Please design the round cap over the brake at the back of a motor unit, 5,000 a year. Distances are in mm behind the shoulder of the motor's rear bracket.

- Bracket spigot: 58.0 across, 3.8 long.
- Brake parts: up to 55 across; the shaft ends at 37.3.
- Three threaded M3 pillars end at 40.35, on a 27 circle at ±60° and 180°. Pan-head screws hold the cap on them. The heads are 5.6 across and 2.4 high and mustn't stand out at the back.
- Two brake leads leave at 180°, centred at 7.8. They are already fixed to the brake and carry a grommet for a 6 hole, with a 9.5 flange.

The frame is 60 square, and the unit may reach 58 behind the shoulder. There is no load beyond handling. Indoors, IP30.

A thin round cup suits deep drawing at this volume. For 60 mm across and 44 mm long the blank is about √(60² + 4 × 60 × 44) = 119 mm, twice the cup's diameter, so I plan two draws. Aluminium 3003 draws well, and the outside is painted black.

The wall is 0.8 mm, which leaves 58.4 mm inside and 0.4 mm of play on the bracket's spigot. The pillars set the depth, so the rim stops 0.3 mm short of the shoulder and never takes the clamp.

The screws sit in a sunk panel 3.15 mm below the end face, so their heads stay 0.75 mm inside. The leads can't be threaded through a closed hole, so the 6 mm grommet hole opens to the rim through a 5.2 mm slot with a flared mouth. The spigot and the grommet's flange close that slot once the cover is on.

CAD program (CadQuery, mm):

```python
"""Cover. z = 0 is its rim, 0.3 behind the bracket's shoulder, and z points to the rear.

A name that ends in _AT is a distance behind the mounting face at the unit's front; the shoulder lies at 91.7 there.
"""

import math
import cadquery as cq

FRAME = 60
GEARHEAD_L = 35
FRONT_L = 11
STACK_L = 32
REAR_L = 13.7
COVER_GAP = 0.3
COVER_L = 44
MOTOR_AT = GEARHEAD_L
STACK_AT = MOTOR_AT + FRONT_L
REAR_AT = STACK_AT + STACK_L
COVER_AT = REAR_AT + REAR_L + COVER_GAP
CLEAR = {2.5: 2.9, 3: 3.4, 4: 4.5}
COVER_T = 0.8
COVER_R = 2.5
COVER_LAP = 3.5
BRAKE_L = 19
BRAKE_GAP = 0.15
BRAKE_SINK = 2
DISC_T = 5
ARMATURE_T = 2.4
GUIDE_ANGLE = 60
PILLAR_L = 12
PILLAR_PCD = 27
PANEL_D, PANEL_SLOPE, BRIM_R, FOOT_R = 34.5, 30, 3, 2
BRAKE_AT = COVER_AT + COVER_LAP - BRAKE_SINK
POLE_AT = BRAKE_AT + BRAKE_L
ARMATURE_AT = POLE_AT + BRAKE_GAP
DISC_AT = ARMATURE_AT + ARMATURE_T
FIXED_AT = DISC_AT + DISC_T
PANEL_AT = FIXED_AT + PILLAR_L
GROMMET_AT = 99.5
GROMMET_HOLE = 6
SLOT_W = 5.2
SLOT_FLARE = 0.8


def polar(r, angle):
    return r * math.cos(math.radians(angle)), r * math.sin(math.radians(angle))


def circle_of(pcd, count, start=0):
    return [polar(pcd / 2, start + 360 * k / count) for k in range(count)]


def slope(angle):
    return math.tan(math.radians(angle))


PILLAR_HOLES = circle_of(PILLAR_PCD, 3, GUIDE_ANGLE)


def cover_form(inset):
    """The cup's outside as a solid, or with an inset its inside."""
    r, end, panel = FRAME / 2 - inset, COVER_L - inset, PANEL_AT + COVER_T - COVER_AT - inset
    # The screws' heads lie in a sunk panel
    foot = (PANEL_D / 2 + inset * slope(PANEL_SLOPE / 2), panel)
    brim, edge = (foot[0] + (end - panel) / slope(PANEL_SLOPE), end), (r, end)
    half = cq.Sketch().polygon([(0, 0), (r, 0), edge, brim, foot, (0, panel), (0, 0)])
    for corner, radius in ((edge, COVER_R - inset), (brim, BRIM_R - inset), (foot, FOOT_R + inset)):
        half = half.reset().vertices(cq.selectors.NearestToPointSelector((*corner, 0))).fillet(radius)
    return cq.Workplane("XZ").placeSketch(half.reset()).revolve(360, (0, 0, 0), (0, 1, 0))


SLOT_SIDE = [(SLOT_W / 2 + 2 * SLOT_FLARE, -SLOT_FLARE), (SLOT_W / 2, SLOT_FLARE), (SLOT_W / 2, GROMMET_AT - COVER_AT)]
COVER_SLOT = [*SLOT_SIDE, *((-y, z) for y, z in SLOT_SIDE[::-1])]

outside, inside = cover_form(0), cover_form(COVER_T)
pillar_holes = cq.Workplane("XY").pushPoints(PILLAR_HOLES).circle(CLEAR[3] / 2).extrude(COVER_L)
side = cq.Workplane("YZ", origin=(-FRAME / 2, 0, 0))
grommet_hole = side.center(0, GROMMET_AT - COVER_AT).circle(GROMMET_HOLE / 2).extrude(3)
slot = side.polyline(COVER_SLOT).close().extrude(3)

cover = outside.cut(inside).cut(pillar_holes).cut(grommet_hole).cut(slot)

result = cover
```
